- Upright wall between a rack bay on the left and a hot water bath on the right, under a deck. It is part of a painted housing.
- Datum: housing front for y (back), base plate top for z (up), the wall's rack side for x (right).
- Deck: underside at z 120, its edge flush with the rack side.
- Front: a folded return of the housing ends at y 18.
- Rear: the wall must carry a lug that lies on its rack side from y 407 to y 413.
- The bath's plugs, hose clips and reset button lie between y 318 and y 387, z 21 to 101, from 61 mm behind the wall. A hand must reach them from the rack bay, and a flush door will close the opening.
- The bath comes as near as x 23.
- A rack of about 5 kg may be pushed against it. Damp and warm.
- 200 a year.

This is a flat plate with one opening, so it is laser-cut from 5052 sheet and needs no bend. It is welded to deck and front return and painted with the housing.

It runs from y 18 to y 419, which gives the rear lug 6 mm of wall beyond its end, and fills the height from base plate to deck.

The opening is 128 by 96 mm, from y 270 to y 398. It covers all the fittings and starts 48 mm ahead of them, because the hand comes in from the front of the bay. Its corners have a radius of 8 mm.

Only 8 mm of wall remains above the opening. The weld to the deck stiffens that strip. Below it 16 mm remain. I make the wall 4 mm thick, and a door of the same sheet then lies flush on both sides.

The model, in build123d:

```python
"""Bay wall. x counts from the housing's left side and z from the bench: the wall's rack side is at x 733, the base plate's top at z 54."""

import math
from build123d import *

foot_h, base_t = 46, 8
base_z = foot_h + base_t
face_t = 4
deck_x, deck_z, bay_y = 733, 178, 405
deck_under = deck_z - face_t
deck_return = 18
bath_door_y, bath_door_z, bath_door_r = (270, 398), (70, 166), 8  # in the bay wall, beside the bath's fittings


def YZ(x):
    return Plane.YZ.offset(x)


def outline(corners, mode=Mode.ADD):
    """A polygon; a third number rounds that corner."""
    ends = []
    for before, here, after in zip(corners[-1:] + corners[:-1], corners, corners[1:] + corners[:1]):
        p, r = Vector(*here[:2]), here[2] if len(here) > 2 else 0
        a, b = (Vector(*before[:2]) - p).normalized(), (Vector(*after[:2]) - p).normalized()
        half = math.radians(a.get_angle(b)) / 2
        reach = r / math.tan(half)
        ends.append((p + a * reach, p + (a + b).normalized() * (r / math.sin(half) - r) if r else None, p + b * reach))
    edges = []
    for (start, middle, end), (following, _, _) in zip(ends, ends[1:] + ends[:1]):
        if middle is not None:
            edges.append(Edge.make_three_point_arc(start, middle, end))
        if (following - end).length > 1e-6:
            edges.append(Edge.make_line(end, following))
    face = Face(Wire(edges))
    add(face if face.normal_at().Z > 0 else -face, mode=mode)


def rectangle(us, vs, r=0, mode=Mode.ADD):
    outline([(us[0], vs[0], r), (us[1], vs[0], r), (us[1], vs[1], r), (us[0], vs[1], r)], mode)


with BuildPart() as p:
    with BuildSketch(YZ(deck_x)):
        rectangle((deck_return, bay_y + 14), (base_z, deck_under))
        rectangle(bath_door_y, bath_door_z, bath_door_r, Mode.SUBTRACT)
    extrude(amount=face_t)

result = p.part
```
